The stem of a position switch slides in an air cylinder's groove and holds the electronics. X runs from its tip; heights are from the groove part's axis.

- Groove 4.3 mm round, mouth 3.1 mm.
- Below the axis at the tip: a half-round metal nut, radius 2 mm, 3.6 mm long; behind it a dovetail 0.7 mm long, 1.4 to 2 mm wide, 0.8 mm deep. An M2.5 screw reaches it from above at x = 1.8 and lifts the stem against the groove's lips with 100 N.
- A 0.8 mm board, with 0.8 mm parts on one side within the stem, stands on edge from x = 5 to 19.2. It reaches from -1.15 to 1.95, and higher behind x = 13.3. It slides in from the rear.
- Window 3.6 x 1.6 mm, centred at x = 9.9, flush at 2.6.
- A cap sits on it from x = 12.5 at height 3.3, with a room 2.9 mm wide from x = 13.25, and closes the end at 19.25.
- Resin is poured from below; IP67.

The groove sets the section: a 4 mm round foot that cannot leave a 3.1 mm mouth, and a 2.8 mm neck that passes through it. PA6 is tough enough for the lips' pressure and is moulded over the nut, whose dovetail locks it in.

The board's slot is 1.75 mm wide, which leaves walls of about 0.5 mm. Up to x of about 13 it is open below, so the resin can enter; behind that it is open above, where the board rises into the cap. One core comes from each mould half and they meet in the slot, so no long side core is needed. Their faces are drafted.

From x = 13.3 the walls stand up to 4.2 as a tongue inside the cap, which gives the glue a lap. The screw's hole is 2.6 mm in a 2.8 mm neck. That would leave sides of 0.1 mm, too thin to mould, so the neck is notched there down to 1.15. The window drops into an opening 0.05 mm larger, for glue.

CAD program (CadQuery, mm):

```python
"""Switch body."""

from math import radians, tan
import cadquery as cq

BREAK = 0.2
LEAD_IN = 30  # degrees, the slope that leads the board in under the slot's roof
SWITCH_L, STEM_W, STEM_TOP = 20, 2.8, 2.6
STEM_D = 4  # fills the round groove
BLOCK_L = 7.5
BLOCK_FOOT = 3.3
BLOCK_R = 0.3
BLOCK_X, GUSSET = SWITCH_L - BLOCK_L, BLOCK_FOOT - STEM_TOP
DRAFT, SHUT_OFF, GLUE = 0.5, 4, 0.05  # degrees on cores, and where two cores meet; bond line
CAP_END = 0.75
TONGUE_X, TONGUE_TOP = BLOCK_X + CAP_END + GLUE, 4.2  # the stem's walls stand up into the cap
STEM_L = SWITCH_L - CAP_END  # the cap's back reaches down and shuts the stem's end
ROOM_X, ROOM_W, ROOM_FLOOR, ROOM_ROOF = 4.9, 1.75, -1.2, 2  # the board's slot
ROOF_END, ROOF_LEAD = 13.05, 0.4  # before this the slot is open below, behind it above
SCREW_X, SCREW_HOLE, SCREW_SINK = 1.8, 2.6, 3
NOTCH_W, NOTCH_Z = 1.5, 1.15  # the neck's sides are notched down to this height at the screw, where they would be 0.1 thick
NUT_L, TAIL_L, TAIL_W, TAIL_T = 2 * SCREW_X, 0.7, (1.4, 2), 0.8  # a half-round nut under the tip takes the thread; it is moulded in by its dovetail
WINDOW_X, WINDOW_L, WINDOW_W = 9.9, 3.6, 1.6


def ramp(rise):
    """Length of a lead-in that rises so far."""
    return rise / tan(radians(LEAD_IN))


def lean(height, angle=DRAFT):
    """How far a drafted wall leans over that height."""
    return height * tan(radians(angle))


def slot_core(narrow, wide, *corners):
    """A core of the board's slot through (x, z) corners, drafted from z = narrow to z = wide."""
    half, flared = ROOM_W / 2, ROOM_W / 2 + lean(abs(wide - narrow))
    section = (
        cq.Workplane("YZ")
        .polyline([(-half, narrow), (half, narrow), (flared, wide), (-flared, wide)])
        .close()
        .extrude(SWITCH_L, both=True)
    )
    return cq.Workplane("XZ").polyline(corners).close().extrude(STEM_W, both=True).intersect(section)


def slot_cores():
    """The board's slot: its front part is cored from below, its rear part from above"""
    low, lead = -STEM_D / 2, ROOM_ROOF + ROOF_LEAD

    def meet(z):
        return ROOF_END + lean(BLOCK_FOOT - z, SHUT_OFF), z

    below = slot_core(lead, low, (ROOM_X - lean(ROOM_ROOF - low), low), meet(low), meet(lead), (meet(lead)[0] - ramp(ROOF_LEAD), ROOM_ROOF), (ROOM_X, ROOM_ROOF))
    above = slot_core(ROOM_FLOOR, TONGUE_TOP, meet(ROOM_FLOOR), (STEM_L, ROOM_FLOOR), (STEM_L + lean(TONGUE_TOP - ROOM_FLOOR, SHUT_OFF), TONGUE_TOP), meet(TONGUE_TOP))
    return below, above


def dovetail():
    """The nut's anchor, seen from above."""
    root, end = TAIL_W
    return (
        cq.Workplane("XY")
        .polyline([(NUT_L, -root / 2), (NUT_L + TAIL_L, -end / 2), (NUT_L + TAIL_L, end / 2), (NUT_L, root / 2)])
        .close()
    )


below, above = slot_cores()

# Round foot
stem = cq.Workplane("YZ").circle(STEM_D / 2).extrude(STEM_L)

# Neck, with the gusset and the tongue that the cap sits on
neck = (
    cq.Workplane("XZ")
    .polyline([(0, 0), (STEM_L, 0), (STEM_L, TONGUE_TOP), (TONGUE_X, TONGUE_TOP), (TONGUE_X, BLOCK_FOOT), (BLOCK_X, BLOCK_FOOT),
               (BLOCK_X - GUSSET, STEM_TOP), (0, STEM_TOP)])
    .close()
    .extrude(STEM_W / 2, both=True)
)
stem = stem.union(neck)
crest = stem.edges().filter(
    lambda e: e.Center().z > STEM_TOP - BREAK and 0 < e.Center().x < BLOCK_X and abs(e.Center().y) > STEM_W / 4
)
stem = stem.faces("<X").edges().add(crest).fillet(BREAK)
stem = stem.edges("|X and >Z").chamfer(BREAK)
stem = stem.cut(below).cut(above)

# The window's opening
window = (
    cq.Workplane("XY", origin=(WINDOW_X, 0, ROOM_ROOF))
    .rect(WINDOW_L + GLUE, WINDOW_W + GLUE)
    .extrude(STEM_TOP - ROOM_ROOF)
    .edges("|Z")
    .fillet(BLOCK_R)
)
stem = stem.cut(window)

# The screw's way down to the nut
stem = (
    stem.copyWorkplane(cq.Workplane("XY", origin=(0, 0, STEM_TOP)))
    .pushPoints([(SCREW_X, 0)])
    .cskHole(SCREW_HOLE, SCREW_SINK, 90, depth=STEM_TOP)
)
notch = (
    cq.Workplane("XZ")
    .pushPoints([(SCREW_X, STEM_TOP)])
    .slot2D(2 * (STEM_TOP - NOTCH_Z), NOTCH_W, 90)
    .extrude(STEM_D, both=True)
)
stem = stem.cut(notch)

# The nut's room
room = cq.Workplane("XY").box(NUT_L, 2 * STEM_D, STEM_D, centered=(False, True, False)).translate((0, 0, -STEM_D))
stem = stem.cut(room).cut(dovetail().extrude(-TAIL_T))

result = stem
```
